A toy robot rolls on four small wheels, and this is the body under the rubber tyre. The tyre is 22 mm across outside, 17.5 mm inside when relaxed and 11.5 mm wide. The wheel sits on a 2 mm steel axle, knurled in the middle, and turns between two acetal plates 14 mm apart, with silicone grease on the axle. Two of the four are driven, with 18 mN m at the motor's rated load and 60 mN m near stall, and neither wheel nor tyre may slip on its seat. Each carries about 0.9 N, and more when a child leans on the robot. Floors are smooth and dry. That comes to 400,000 a year, all alike.

Hub ends rub on plastic plates and the bore must grip a knurl without cracking, so I choose moulded acetal, which is slippery and tough. The plates are acetal too, and dry acetal squeaks and wears on itself, so the axle's grease must cover the hub ends as well.

The bore is 1.96 mm, so the 2 mm knurled axle is a press fit. At 60 mN m the knurl passes 60 N at its surface, spread over the grip. The hub is 13.6 mm long and leaves 0.2 mm to each plate, so it also keeps the wheel centred without washers.

The rim is 18 mm across, which stretches the tyre by 3%, and 12 mm wide to support it fully. In soft TPE of about 3 MPa that stretch presses the tyre on with some 11 N, and at a friction of 0.35 on acetal this holds about 35 mN m. It is ample under the robot's own weight, where the tread slips on the floor at about 10 mN m. When a child leans on the robot near stall it is not: the 5.5 N of load that lets the floor take 60 mN m adds only 17 mN m, so a plain rim would hold about 52 mN m and could turn inside its tyre. Twelve ribs along the rim, 0.5 mm high, 1 mm wide and 11 mm long, therefore key into the tyre. Even without friction, 60 mN m puts only 0.54 N on each, or about 0.1 MPa, which soft TPE bears easily. I ask the tyre's designer for twelve evenly spaced grooves to match, 1.1 mm wide and 0.6 mm deep, across the tyre's full width. They leave 1.65 mm of its 2.25 mm wall. A solid wheel of this size would sink and cool slowly, so a 1.6 mm web joins the hub to a 1.4 mm rim, with 0.7 mm radii in the corners. The web lies in the middle, which makes the wheel symmetric: it can't be fitted the wrong way round.

The model, in CadQuery:

```python
"""Wheel. Its web runs into hub and rim with a radius of half their wall, and ribs along the rim key the tyre."""

import cadquery as cq

WHEEL_W = 12
RIM_D = 18
AXLE_PRESS = 1.96
FRAME_Z = 7
RIBS, RIB_W, RIB_HIGH = 12, 1, 0.5  # the tyre needs grooves to match

r, half, hub, web, wall = RIM_D / 2, WHEEL_W / 2, FRAME_Z - 0.2, 0.8, 1.4
side = ((AXLE_PRESS / 2, hub - 0.3), (AXLE_PRESS / 2 + 0.3, hub), (2.3, hub), (2.4, web), (r - wall, web), (r - wall + 0.1, half), (r - 0.3, half), (r - 0.05, half - 0.3))
section = (
    cq.Sketch()
    .polygon([*side, (r + 0.02, 0), *((x, -z) for x, z in reversed(side)), side[0]])
    .vertices(cq.selectors.BoxSelector((2, -web - 0.1, -1), (r - wall + 0.1, web + 0.1, 1)))
    .fillet(wall / 2)
)
wheel = cq.Workplane("XZ").placeSketch(section).revolve(360, (0, 0, 0), (0, 1, 0))

# The ribs are drafted from the middle, where the mould parts, and end within the tyre's width
levels = [(z, RIB_W / 2 - slim, r + RIB_HIGH - slim) for z, slim in ((0.5 - half, 0.05), (0, 0), (half - 0.5, 0.05))]
rib = cq.Solid.makeLoft(
    [
        cq.Wire.makePolygon([cq.Vector(r - 0.5, -a, z), cq.Vector(top, -a, z), cq.Vector(top, a, z), cq.Vector(r - 0.5, a, z)], close=True)
        for z, a, top in levels
    ],
    True,
)
ribs = cq.Workplane("XY").polarArray(0, 180 / RIBS, 360, RIBS).eachpoint(rib)

result = wheel.union(ribs)
```
